Loose plastic caps, 20 mm across and 12 high, fall from a hopper's spout at up to 1,000 a minute. This part leads them through the feeder's rear lid onto the spinning disc. Heights are from the bowl's rim, distances backward from its axis.

The spout is 250 mm wide and ends at height 495. The lid lies between 360 and 370; its window is 350 wide and runs from 90 to 480. The caps should leave between 180 and 250 behind the axis, at least 100 above the rim. Two straps carry the part: their inner faces are 320 apart, they are 24 high, centred at 346, and they end at 375. A clear apron hangs from the part's lower end on three M4 screws, 120 apart. Caps must not meet paint or rust. One per machine, 60 a year.

Window and landing place settle the slope. The lower end lies 215 mm behind the axis and 121 above the rim. From there, a floor at 40 degrees would reach the lid's top 512 mm behind the axis, past the window's end at 480. At 53 degrees it passes at 403, and caps with a friction of 0.3 still gain about 6 m/s².

The part is a plain channel, laser-cut from 2 mm stainless 304 and folded twice, so caps slide on bare metal with no seam. It is 320 mm wide outside, to fit between the straps, which are welded to its sides. The 316 mm inside leaves 33 mm beyond the spout on each side. The walls are 45 mm high, more than twice a cap's width. At 358 mm long, its upper lip stands 37 mm above the lid. Three holes of 4.5, 12 mm from the lower end, take the apron's screws.

CAD program (OpenSCAD, mm):

```openscad
// Infeed chute, drawn lying flat: y runs up the slope from its lower end, and z = 0 is the underside of its floor.
// In the feeder it is tilted by 53 degrees, with that end 215 behind the bowl's axis and 121 above the rim.

$fn = 96;

CHUTE_W = 320;
CHUTE_L = 358;
CHUTE_WALL = 45;
CHUTE_T = 2;
FLAP_XS = [-120, 0, 120];
CLEAR_M4 = 4.5;
eps = 0.01;

// A rectangle that stands on the x axis, with its two lower corners rounded.
module trough(width, depth, r) {
    hull() {
        for (x = [-1, 1] * (width / 2 - r))
            translate([x, r]) circle(r);
        translate([-width / 2, r]) square([width, depth - r]);
    }
}

// The section of a channel with bends of inside radius r: the outside of its web lies on the x axis, its legs point to +y.
module channel(width, depth, t, r) {
    difference() {
        trough(width, depth, r + t);
        translate([0, t]) trough(width - 2 * t, depth - t + eps, r);
    }
}

difference() {
    translate([0, CHUTE_L, 0])
        rotate([90, 0, 0])
            linear_extrude(CHUTE_L)
                channel(CHUTE_W, CHUTE_WALL, CHUTE_T, CHUTE_T);
    for (x = FLAP_XS)
        translate([x, 12, -eps])
            cylinder(d = CLEAR_M4, h = CHUTE_T + 2 * eps);
}
```
